We need the hollow stub on which the wrist swings, with a drive shaft running through it. Distances are from the point where the wrist's two axes cross. The wrist's housing has a 36 mm bore that opens at 24 mm into a 66 mm recess, with an O-ring in its chamfer and four M4 threads in a 26 x 42 mm rectangle. The fork's bearing, 25 x 37 x 7, sits on you from 49 to 56 mm and puts up to 600 N across you. The arm round it starts at 43. Inside, a 10 mm shaft runs in two 10 x 19 x 5 bearings, at 25 to 30 and 55 to 60 mm. A 10 x 16 x 4 seal sits just inboard of the outer one and keeps in the gear grease. A gear hub, 20 mm across, reaches out to 24. A pulley starts at 65. Build rate: 60 a year.

A bearing outside and a bearing inside leave only (25 - 19) / 2 = 3 mm of wall at the tip, so this is steel, C45, turned from bar.

The spigot, 6 mm long, centres the stub in the housing. A flange 58 mm across and 6 mm thick fits the recess, closes on the O-ring and takes four M4. From there a 28 mm neck runs to 49 mm and gives the fork's bearing a shoulder. The journal is 25 mm plus 0.01, for a light press, and ends at 60, clear of the pulley.

At the flange the load bends the neck by 600 × 0.0225 = 13.5 N m. With its 16 mm bore that is 7 MPa, so the neck is stiff rather than merely strong.

Inside, a 22 mm mouth clears the gear's hub by 1 mm. Then come the two 19 mm bearing seats, with the 16 mm bore between them as their shoulders and as the seal's seat.

The model, in build123d:

```python
"""Trunnion."""

import math
from dataclasses import dataclass
from functools import cache
from build123d import *

FIT = 0.04  # comes off every pilot and keyed shaft
PRESS = 0.01  # goes on pins' shanks (m6) and bearing journals (k5); half of it on small journals
LEAD_IN = 0.5
PITCH = {3: 0.5, 4: 0.7, 5: 0.8, 6: 1, 8: 1.25, 10: 1.5, 12: 1.75, 25: 1.5}
CLEARANCE = {3: 3.4, 4: 4.5, 5: 5.5, 6: 6.6, 8: 9, 10: 11, 12: 13.5}  # ISO 273, medium
HEAD = {3: 5.5, 4: 7, 5: 8.5, 6: 10, 8: 13, 10: 16, 12: 18}  # ISO 4762
SOCKET = {3: 2.5, 4: 3, 5: 4, 6: 5, 8: 6, 10: 8, 12: 10}
COUNTERBORE = {3: 6.5, 4: 8, 5: 10, 6: 11, 8: 15, 10: 18, 12: 20}
WASHER = {3: (7, 3.2, 0.5), 4: (9, 4.3, 0.8), 5: (10, 5.3, 1), 8: (16, 8.4, 1.6)}  # ISO 7089, 300 HV


def corners(a, b, x=0, y=0):
    return tuple((x + i * a, y + j * b) for i, j in ((1, 1), (-1, 1), (-1, -1), (1, -1)))


def rod(d, start, end):
    return Solid.make_cylinder(d / 2, end - start, Plane.XY.offset(start))


def half_section(points):
    return Face(Wire.make_polygon([(r, 0, z) for r, z in points]))


def cut(face, tool, spots=((0, 0),)):
    add([face * Pos(*spot) * tool for spot in spots], mode=Mode.SUBTRACT)


def blind(face, spots, d, depth, drill, beyond):
    """Tapped or reamed holes, with the pilot drill and its 140 degree point beyond them."""
    floor = depth + beyond
    points = [(0, 0), (d / 2, 0), (d / 2, -depth), (drill / 2, -depth), (drill / 2, -floor), (0, -floor - drill / 2 * math.tan(math.radians(20)))]
    cut(face, Solid.revolve(half_section(points), 360, Axis.Z), spots)


@dataclass(frozen=True)
class Screws:
    """A pattern of cap screws. Its face is the joint, with z toward the heads; grip runs from there to the heads, or to their washers."""

    d: int
    length: int
    grip: float
    spots: tuple = ((0, 0),)
    button: bool = False
    washers: bool = False

    @property
    def name(self):
        return f"{'ISO7380' if self.button else 'ISO4762'} M{self.d}x{self.length}"

    @property
    def head_seat(self):
        return self.grip + (WASHER[self.d][2] if self.washers else 0)

    @property
    def depth(self):
        return math.ceil(self.length - self.head_seat + 1.5 * PITCH[self.d])

    def tap(self, face, through=0):
        if through:
            cut(face, rod(self.d, -through, 0), self.spots)
        else:
            blind(face, self.spots, self.d, self.depth, self.d - PITCH[self.d], 2 * PITCH[self.d])

    def clear(self, face, sunk=0):
        cut(face, rod(CLEARANCE[self.d], 0, self.grip), self.spots)
        if sunk:
            cut(face, rod(COUNTERBORE[self.d], self.grip, self.grip + sunk), self.spots)

    def on(self, face):
        screw = make_screw(self.d, self.length, self.button)
        return [face * Pos(*spot, self.head_seat) * screw for spot in self.spots]

    def threads(self, face, through=0):
        return [thread(self.d, face * Pos(*spot), through or self.depth) for spot in self.spots]


def thread(d, face, depth, male=False, pitch=0):
    return {"male": male, "d": d, "pitch": pitch or PITCH[d], "from": list(face.position), "to": list((face * Pos(0, 0, -depth)).position)}


@dataclass(frozen=True)
class Turned:
    """A round piece from z = start upward; outside and inside are steps of (diameter, end). Outer corners are chamfered."""

    start: float
    outside: tuple
    inside: tuple = ()
    edge: float = LEAD_IN
    taper: float = 0  # draws the first chamfer out to this length

    @property
    def end(self):
        return self.outside[-1][1]

    def points(self):
        sides = []
        for steps in (self.outside, self.inside or ((0, self.end),)):
            starts = (self.start, *(end for _, end in steps))
            sides.append([Vector(d / 2, z) for (d, end), start in zip(steps, starts) for z in (start, end)])
        sharp, points = sides[0] + sides[1][::-1], []
        for before, corner, after in zip(sharp[-1:] + sharp, sharp, sharp[1:] + sharp[:1]):
            come, go = corner - before, after - corner
            size = min(self.edge, come.length / 3, go.length / 3) if corner.X and come.cross(go).Z > 0 else 0
            points += [corner - come.normalized() * size, corner + go.normalized() * size] if size else [corner]
        if self.taper:
            points[1] = Vector(points[1].X, self.start + self.taper)
        return [(p.X, p.Y) for p in points]

    def section(self):
        return half_section(self.points())


WRIST_BORE = 36
MITRE_BEARING = (10, 19, 5)
MITRE_BEARINGS_AT = (25, 55)
MITRE_END = MITRE_BEARINGS_AT[1] + MITRE_BEARING[2]
MITRE_SEAL = (MITRE_BEARING[0], 16, 4)
MITRE_SEATS = ((MITRE_BEARING[1], MITRE_BEARINGS_AT[0] + MITRE_BEARING[2]), (MITRE_SEAL[1], MITRE_BEARINGS_AT[1]), (MITRE_BEARING[1], MITRE_END))
FORK_BEARING, FORK_BEARING_AT, TRUNNION_FACE = (25, 37, 7), 49, 24  # 6805
TRUNNION = Turned(18, ((WRIST_BORE - FIT, TRUNNION_FACE), (58, 30), (28, FORK_BEARING_AT), (FORK_BEARING[0] + PRESS, MITRE_END)), ((22, MITRE_BEARINGS_AT[0]), *MITRE_SEATS), 0.3)
TRUNNION_SCREWS = Screws(4, 12, 6, corners(13, 21))


@cache
def make_screw(d, length, button):
    head, height = (1.9 * d, 0.55 * d) if button else (HEAD[d], d)
    crown = [(head / 2, 0.15 * height), (0.4 * head, 0.7 * height), (0.22 * head, height)] if button else [(head / 2, 0.9 * height), (0.45 * head, height)]
    with BuildPart() as screw:
        revolve(half_section([(0, -length), (0.4 * d, -length), (d / 2, 0.1 * d - length), (d / 2, 0), (head / 2, 0), *crown, (0, height)]), Axis.Z)
        with BuildSketch(Plane.XY.offset(height)):
            RegularPolygon(SOCKET[d] * (0.4 if button else 0.5), 6, major_radius=False)
        extrude(amount=-0.55 * height, mode=Mode.SUBTRACT)
    return screw.part


blank = TRUNNION
screws = TRUNNION_SCREWS
face = Pos(0, 0, TRUNNION_FACE)
sunk = 0

with BuildPart() as piece:
    revolve(blank.section(), Axis.Z)
    screws.clear(face, sunk)

result = piece.part
```
